Background: a pair of these plates, 70 mm apart, frames the rear running gear on each side of a tracked vehicle. 400 are needed a year.

Positions are x forward of the vehicle's middle and z above ground, in mm:

- Hull stand-offs with 16 mm pins: (-333, 213), (-147, 282), (20, 248).
- Pins with 13 mm spigots, 4.5 long and turned 0.04 under size to go in by hand, which must locate with hardly more play than that: lever pivots (-25, 200) and (35, 200), middle roller (-28, 366).
- Rear roller's 20 mm axle: (-360, 350).
- Shock absorber's 14 mm pin: (-261, 305).
- Idler's 25 mm axle: slides from (-544, 127) to (-489, 127), and must stop there.
- Tensioner block, two M10 screws: (-436, 113) and (-436, 141).

Loads on a pair are 3,900 N at the idler, forward and up, 2,800 N at the shock absorber's pin and 2,000 N at each lever pivot. Drive lugs reach 24 mm in from the track. Mud and stones are normal.

All the interfaces lie in one plane, so a flat 5 mm S355 plate can carry them. The laser cuts outline and holes together, which keeps the axes in line between the two plates of a pair.

Only the three spigot holes are reamed, to 13 mm. They locate the pins, and at 1,000 N a plate the pressure is 1,000 / (13 x 4.5) = 17 MPa. Stand-off holes are 16.4 mm, so that three welded pins can enter together.

The idler's slot is 25.4 mm high and 80 mm long. Its round ends stop the axle at both limits of travel.

The outline runs as arms from the stand-offs to idler, rollers and pivots, and stays clear of the lugs. Five windows lighten it. There are also several slots and 8 mm holes. The plate is powder coated, except in the holes and on the seats round them, where pins and screws must bear on steel.

The model, in build123d:

```python
"""Rear plate, drawn flat: x is forward, y is the height above ground (the brief's z), and z is the plate's thickness."""

import math
from build123d import *

PLATE = 5
SLIP = 0.04
BELT_T = 10
RIB_H = 10
IDLER_D = 214
IDLER = (-529, BELT_T + RIB_H + IDLER_D / 2)
REAR_ROLLER = (-360, 350)
MID_ROLLER = (-28, 366)
B6204 = (20, 47, 14)
B6205 = (25, 52, 15)
MID_X, LEVER_X, LEVER_Z = 5, 30, 200  # the levers' pivots stand each side of MID_X
LEVER_EYE = (127, -63)
SPIGOT_D = 13
SHOCK_L = 200
CLEVIS_D = 14
REAR_LEAN = 33
REAR_MOUNTS = [(-333, 213), (-147, 282), (20, 248)]
STANDOFF_PIN = 16
MOUNT_PLAY = 0.4
TAKE_UP = 15
SLACKEN = 40
BLOCK_X = -436
BLOCK_HOLES = 28
CLEAR = {3: 3.4, 4: 4.5, 5: 5.5, 6: 6.6, 8: 9, 10: 10.5, 16: 16.5}


def polar(centre, r, degrees):
    return (centre[0] + r * math.cos(math.radians(degrees)), centre[1] + r * math.sin(math.radians(degrees)))


def lever_point(way, point):
    """A point of the front (way 1) or rear (-1) bogie lever, in the vehicle's x and z."""
    return (MID_X + way * (LEVER_X + point[0]), LEVER_Z + point[1])


REAR_TOP = polar(lever_point(-1, LEVER_EYE), SHOCK_L, 90 + REAR_LEAN)
LEVER_PIVOTS = [lever_point(way, (0, 0)) for way in (-1, 1)]
REAR_PINS = LEVER_PIVOTS + [MID_ROLLER]
BLOCK_SCREWS = [(BLOCK_X, IDLER[1] + s * BLOCK_HOLES / 2) for s in (-1, 1)]


def rounded(points, r=0, plane=Plane.XY):
    """A polygon with round corners; a point's third number is its own radius."""
    with BuildSketch(plane) as s:
        Polygon(*[p[:2] for p in points], align=None)
        for p in points:
            if radius := p[2] if len(p) > 2 else r:
                fillet(s.vertices().sort_by_distance((*p[:2], 0))[0], radius)
    return s.sketch


x, z = IDLER
with BuildPart() as p:
    extrude(rounded([(x - 48, z - 32, 28), (-402, z - 32, 20), (-380, 118, 30), (-348, 145, 40), (-103, 169, 60), (82, 171, 14), (57, 289, 4), (26, 299, 6), (19, 273, 6), (-24, 276, 6), (-29, 306, 20),
                     (-8, 345, 20), (-5, 387, 18), (-43, 387, 18), (-60, 350, 30), (-224, 286, 10), (-252, 323, 30), (-345, 381, 22), (-392, 366, 22), (-362, 241, 6), (-450, 203, 60), (x - 48, z + 22, 28)]), amount=PLATE)
    with BuildSketch():
        for window in ([(-436, 181), (-388, 202), (-371, 155), (-420, 160)], [(-368, 211), (-297, 181), (-360, 173)], [(-218, 259), (-185, 202), (-226, 200), (-240, 226)],
                       [(-338, 246), (-255, 242), (-240, 275), (-346, 318)], [(-124, 293), (-40, 340), (-47, 292), (-98, 280)]):
            add(rounded(window, 4))
        with Locations(*[(-110 + 23 * k, 239) for k in range(5)]):
            SlotOverall(34, 8, rotation=113)
        with Locations((-135, 192)):
            SlotOverall(28, 11, rotation=120)
        with Locations((x + (SLACKEN - TAKE_UP) / 2, z)):
            SlotOverall(SLACKEN + TAKE_UP + B6205[0] - SLIP, B6205[0] + 0.4)
    extrude(amount=PLATE, mode=Mode.SUBTRACT)
    for holes, d in ((REAR_MOUNTS, STANDOFF_PIN + MOUNT_PLAY), (REAR_PINS, SPIGOT_D), (BLOCK_SCREWS, CLEAR[10]), ([REAR_ROLLER], B6204[0] + 0.3), ([REAR_TOP], CLEVIS_D + 0.3),
                     ([(-255, 181), (-161, 243), (-138, 243), (-74, 201), (44, 248)], 8)):
        with Locations(*holes):
            Hole(d / 2)

result = p.part
```
